A plastic switch housing is screwed to the outside of a lifter's control box, and rain must not get in between. Measurements are from the housing's centre.
- The housing's open rim is 164 x 56 mm with 4 mm corner radii and 3 mm walls.
- Four M4 screws pass at 74 mm to the sides and 17 mm up and down. They enter square posts inside the housing, which reach in to 69 mm from the centre.
- The box's wall is powder-coated 2 mm aluminium sheet, flat down to 26 mm below the centre. There its bottom bend begins, with a 4 mm outside radius.
- A cable grommet with a 19 mm flange sits in the wall, 48 mm to one side and 7 mm below the centre. It must stay free.
- Sun, rain, frost.
- 40 a year.

The joint is flat but for its lower edge and the number small, so a frame cut by laser from soft closed-cell EPDM sheet does it without a tool.

The sheet is 2 mm thick and tightened to about 1.6 mm. A fifth of squeeze takes up the unevenness of a printed or moulded rim and of the paint. The sheet must be closed-cell, since the box's wall bows more easily than the housing. Solid EPDM needs about 1.2 N/mm² for this squeeze, or 3.6 N per mm of the 3 mm rim. Between screws 148 mm apart, that would bow a 50 mm strip of the wall by about 2 mm, and the middle of the upper side would lose its squeeze. Soft closed-cell sheet needs about 0.05 N/mm², which bows it by less than 0.1 mm. So soft a sheet neither stops the screws at 1.6 mm nor keeps them tight. Once the housing touches the sheet all round, each screw therefore gets just over half a turn more, which is 0.4 mm at the M4 thread's pitch of 0.7 mm, and thread locker holds it there.

Outside it follows the rim. The opening is 136 x 44 mm. That leaves 6 mm along the long sides, twice the housing's wall, so a small shift still seals. At the short sides it leaves 14 mm, which covers the screw posts completely and supports them at the same height as the rim. The screws pass through 4.5 mm holes within this band. The grommet's flange reaches 16.5 mm below the centre and lies clear inside the opening.

At the bottom the rim overhangs the wall's bend by 2 mm. Only 1 mm of its 3 mm presses fully; beyond that the wall curves away, by 0.54 mm at the rim's edge, which is more than the 0.4 mm of squeeze. Before the wall is cut, the housing and its four screw holes must therefore go 2 mm higher. The gasket stays as it is, and the grommet's flange then reaches 18.5 mm below the centre, still inside the opening's 22 mm.

The part in build123d (millimetres):

```python
"""Pod gasket."""

from build123d import *

M4, M5, M6, M8, M10 = (4, 0.7), (5, 0.8), (6, 1), (8, 1.25), (10, 1.5)
CLEAR = {M4: 4.5, M5: 5.5, M6: 6.6, M8: 9, M10: 11}
FLAT_SEAL_T = 2
POD_W = 164
POD_TALL = 56
POD_WALL = 3
POD_R = 4
POD_SCREW_X, POD_SCREW_Z = 74, 17
POD_SCREWS = [(x, z) for x in (-POD_SCREW_X, POD_SCREW_X) for z in (-POD_SCREW_Z, POD_SCREW_Z)]

with BuildPart() as gasket:
    with BuildSketch():
        RectangleRounded(POD_W, POD_TALL, POD_R)
        RectangleRounded(2 * POD_SCREW_X - 12, POD_TALL - 4 * POD_WALL, POD_R, mode=Mode.SUBTRACT)
        with Locations(*POD_SCREWS):
            Circle(CLEAR[M4] / 2, mode=Mode.SUBTRACT)
    extrude(amount=FLAT_SEAL_T)

result = gasket.part
```
